A lifting mast, a welded box with a 4 mm face, runs on two profile guide rails, and these parts give each rail its straight seat. A rail is 28 mm wide and 3,600 mm long, is held by M8 × 25 screws at 80 mm pitch, the first 40 mm from its end, which reach 11 mm past its underside, and must lie 12 mm off the mast's face; three equal parts follow one another under each rail. Each carriage pushes the rail sideways with 1.7 kN in a normal start and about 4.5 kN at full drive force, and with 20 masts a year 120 are needed.

A 4 mm sheet can hold neither an M8 thread nor a flat seat, so a steel bar is welded on and the seat is cut in the bar. Its 12 mm under the rail take the screws' 11 mm of thread and keep their tips off the mast.

Each bar is S235, 40 mm wide and 1,200 mm long, a third of the rail. Its 15 threads start 40 mm from the end, so the 80 mm pitch runs on across the joints.

The blank is 16 mm thick. Milling takes off 4 mm and leaves a shoulder, 6 mm wide and 4 mm high, along one edge. The fitter pushes the rail against it, which sets it straight without a gauge, and it backs the screws against side load from that direction. The finishing cut comes after welding, since the heat would bend a seat that was already true.

The part in FreeCAD (millimetres):

```python
"""Lift rail pad. It lies along Z from 0; its back, on the mast's face, is at y = -6, and the rail's seat at y = 6."""

import FreeCAD as App
import Part
from FreeCAD import Vector


def row(length, pitch):
    """As many stations as fit a length, centred on it."""
    count = round(length / pitch)
    return [length / 2 + (k - (count - 1) / 2) * pitch for k in range(count)]


Y = Vector(0, 1, 0)
GUIDE_30 = dict(w=28)
GUIDE_PITCH = 80
SEAT_STOCK = 4
LIFT_PAD = dict(w=40, h=12)
LIFT_PADS = 3
LIFT_RAIL_L = 3600


def pad(section, length, stations, m):
    """A flat bar with a row of holes."""
    w, h = section["w"], section["h"]
    bar = Part.makeBox(w, h, length, Vector(-w / 2, -h / 2, 0))
    holes = [Part.makeCylinder(m / 2, h + 2, Vector(0, -h / 2 - 1, z), Y) for z in stations]
    return bar.cut(holes)


section = LIFT_PAD
length = LIFT_RAIL_L / LIFT_PADS
guide = GUIDE_30

shoulder = (section["w"] - guide["w"]) / 2
seat = pad(section, length, row(length, GUIDE_PITCH), 8)
seat = seat.fuse(Part.makeBox(shoulder, SEAT_STOCK, length, Vector(section["w"] / 2 - shoulder, section["h"] / 2, 0)))

result = seat.removeSplitter()
Part.show(result)
```
